The driver of a concrete screed reads the display and gauges, and works most switches, on one panel. Please design that panel as the console's rear and top.

It fits between side plates 465 mm apart. From the bottom rear edge their outline rises 136 mm, slopes 178 mm forward and 184 mm up, then runs 31 mm level to the front plate.

It must hold:
- a display, bezel 192 x 102 mm, body 158 x 78, four M4 screws at 176 x 86;
- two gauges, body 52 mm, bezel 60;
- two switch banks, bezel 150 x 48, body 118 x 34, two M4 screws 136 apart;
- three push buttons, two dials and a key switch for 22.5 mm holes, heads up to 40 mm.

Gloved hands push hard, say 100 N. Rain and washing. 150 a year.

One folded sheet gives the rear, the slope and the top without a seam between them. It is 2.5 mm S235, laser cut with all its openings, bent twice with a 12 mm inside radius, welded between the sides and powder coated.

The slope is 256 mm long at about 46 degrees. The display sits in the middle with a gauge on either side. The buttons are above it. The switch banks lie below, left and right, with the two dials between them. The key goes on the upright rear face, where a hand on the switches is unlikely to turn it.

Openings leave a little play: 160 x 80 mm for the display, 120 x 36 for the banks, 52.5 for the gauges and 22.5 for the rest.

An M4 thread would find fewer than four turns in 2.5 mm, so the screw holes are 6 mm, for rivet nuts.

CAD program (FreeCAD, mm):

```python
"""Console desk.

x runs rearward from the machine's front axle, y to the driver's right from the middle, z up from the ground.
The bottom rear edge lies at x = 1458, z = 1010.5. Places on the slope count from the middle of its upper edge.
"""

import FreeCAD as App
import Part
from FreeCAD import Vector

TIER_TOP = [(-450, 690), (-435, 880), (-255, 1050), (535, 1220), (870, 1010), (1590, 1010), (1610, 690)]
TAIL_TOP = TIER_TOP[4][1]
CONSOLE_HALF, CONSOLE_T = 235, 2.5
CONSOLE_BACK = [(1458, TAIL_TOP + 0.5), (1458, 1146), (1280, 1330), (1249.3, 1330)]
KEY = (-185, 1084)
BUTTONS, DIALS, GAUGES, DISPLAY, BANKS = [(-122, -30), (0, -30), (122, -30)], [(0, -180), (0, -224)], [(-165, -100), (165, -100)], (0, -104), [(-125, -202), (125, -202)]
DISPLAY_SCREWS, BANK_SCREWS = [(x, y) for x in (-88, 88) for y in (-43, 43)], [(-68, 0), (68, 0)]
RIVET = {4: 6, 6: 9, 8: 11}
OVER = 1  # cutters reach this far past both faces of the sheet


def shifted(spots, by):
    return [(u + by[0], v + by[1]) for u, v in spots]


def sloped(a, b):
    """The place of the slope between two corners of a side view; its x runs along the machine's y, its y from b to a."""
    up = Vector(a[0] - b[0], 0, a[1] - b[1]).normalize()
    across = Vector(0, 1, 0)
    return App.Placement(Vector(a[0], 0, a[1]), App.Rotation(across, up, across.cross(up), "ZXY"))


def block(first, second, start, end, radius):
    (a, b), (c, d) = first, second
    box = Part.makeBox(b - a, d - c, end - start, Vector(a, c, start))
    return box.makeFillet(radius, [e for e in box.Edges if e.BoundBox.ZLength > (end - start) / 2])


def holes(diameter, spots, start, end):
    return [Part.makeCylinder(diameter / 2, end - start, Vector(x, y, start)) for x, y in spots]


def inset(path, by):
    """An open run of corners, moved to its left."""
    runs = [Vector(b[0] - a[0], b[1] - a[1], 0).normalize() for a, b in zip(path, path[1:])]
    shifts = [(u + v) * (by / (1 + u.dot(v))) for u, v in zip(runs[:1] + runs, runs + runs[-1:])]
    return [(c[0] - s.y, c[1] + s.x) for c, s in zip(path, shifts)]


def fold(path, thickness, radius, start, end):
    """Bent sheet that lies to the left of the path; radius is the inside one."""
    left = [(b[0] - a[0]) * (c[1] - b[1]) > (b[1] - a[1]) * (c[0] - b[0]) for a, b, c in zip(path, path[1:], path[2:])]
    far = inset(path, thickness)
    corners = [Vector(x, start, z) for x, z in path + far[::-1]]
    sheet = Part.Face(Part.makePolygon(corners + corners[:1])).extrude(Vector(0, end - start, 0))
    bends = [(c, radius + thickness * turn) for c, turn in zip(path[1:-1], left)]
    bends += [(c, radius + thickness * (not turn)) for c, turn in zip(far[1:-1], left)]
    for (x, z), r in bends:
        middle = Vector(x, (start + end) / 2, z)
        sheet = sheet.makeFillet(r, [e for e in sheet.Edges if e.CenterOfMass.distanceToPoint(middle) < 0.01])
    return sheet


DESK = sloped(CONSOLE_BACK[2], CONSOLE_BACK[1])

desk = fold(CONSOLE_BACK, CONSOLE_T, 12, CONSOLE_T - CONSOLE_HALF, CONSOLE_HALF - CONSOLE_T)

low, high_end = -CONSOLE_T - OVER, OVER
cuts = holes(22.5, BUTTONS + DIALS, low, high_end)  # IEC 60947-5-1 buttons
cuts += holes(52.5, GAUGES, low, high_end)
for (x, y), (wide, high), screws in ((DISPLAY, (80, 40), DISPLAY_SCREWS), *[(bank, (60, 18), BANK_SCREWS) for bank in BANKS]):
    cuts.append(block((x - wide, x + wide), (y - high, y + high), low, high_end, 3))
    cuts += holes(RIVET[4], shifted(screws, (x, y)), low, high_end)
cuts = [c.transformed(DESK.toMatrix()) for c in cuts]
cuts.append(Part.makeCylinder(22.5 / 2, CONSOLE_T + 2 * OVER, Vector(CONSOLE_BACK[0][0] - CONSOLE_T - OVER, *KEY), Vector(1, 0, 0)))

result = desk.cut(cuts)
Part.show(result)
```
